- Clamps the lapped ends of a pool's sheet wall; one bar lies inside the lap and one outside.
- Datum: the wall's foot.
- Wall ends: together 1.25 mm thick, lapped by 38 mm, with 7 mm holes. The first is at 22 mm, then come gaps of 2 x 20, 8 x 26, 7 x 33, 4 x 42, 4 x 54 and 5 x 71 mm.
- Bolts: 6.35 mm, heads 14.3 mm across; nut flanges 15 mm.
- The wall's foot stands in a channel with 8.4 mm free on each side of the sheet and legs 16 mm high.
- A vinyl liner presses on the inner bar.
- Load: 31 kN across the seam, 1.5 kN at the lowest bolt.
- The press takes lengths up to 1,250 mm.
- Wet, outdoors; 20,000 a year.

Thirty-one bolts in thin sheet need something stiff under their heads and nuts, so that the clamping force spreads between them. A flat bar of galvanised DX51D, 25 x 2.5 mm, does this. It is wider than the 15 mm nut flanges and thin enough to pass down into the channel beside the wall.

The bar runs 12.5 mm past the first and last holes. That makes 1,218 + 25 = 1,243 mm, which still goes into the press, so all holes are punched in one stroke and keep their pitch to the wall. A bar over the wall's full height would not fit. The 7 mm holes are well over the thickness, which spares the punches.

The ends are cropped to a full round, so no corner points at the liner. The press still leaves a burr along the edges and round the holes, which could cut the vinyl: it is brushed off, and the inner bar is taped over before the liner is hung. The bar is symmetrical across its width, and one part serves both sides of the wall.

The model, in FreeCAD:

```python
"""Seam bar, lying flat: x is the height above the wall's foot."""

import FreeCAD as App
import Part
from FreeCAD import Vector

SEAM_FOOT = 22  # the lowest bolt takes 1.5 kN brim-full, the others 1.2 at most; a hole in the wall's sheet bears 2.9
SEAM_RUNS = [(2, 20), (8, 26), (7, 33), (4, 42), (4, 54), (5, 71)]  # count and pitch of the gaps, which widen as the pressure falls
SEAM_GAPS = [pitch for count, pitch in SEAM_RUNS for _ in range(count)]
SEAM_Z = [SEAM_FOOT + sum(SEAM_GAPS[:i]) for i in range(len(SEAM_GAPS) + 1)]
BOLT_HOLE = 7
BAR_W, BAR_T, BAR_END = 25, 2.5, 12.5

r = BAR_W / 2
x0, x1 = SEAM_Z[0] - BAR_END, SEAM_Z[-1] + BAR_END
outline = Part.Wire([
    Part.LineSegment(Vector(x0 + r, -r, 0), Vector(x1 - r, -r, 0)).toShape(),
    Part.Arc(Vector(x1 - r, -r, 0), Vector(x1, 0, 0), Vector(x1 - r, r, 0)).toShape(),
    Part.LineSegment(Vector(x1 - r, r, 0), Vector(x0 + r, r, 0)).toShape(),
    Part.Arc(Vector(x0 + r, r, 0), Vector(x0, 0, 0), Vector(x0 + r, -r, 0)).toShape(),
])
bar = Part.Face(outline).extrude(Vector(0, 0, BAR_T))
holes = [Part.makeCylinder(BOLT_HOLE / 2, BAR_T + 2, Vector(z, 0, -1)) for z in SEAM_Z]

result = bar.cut(holes)
Part.show(result)
```
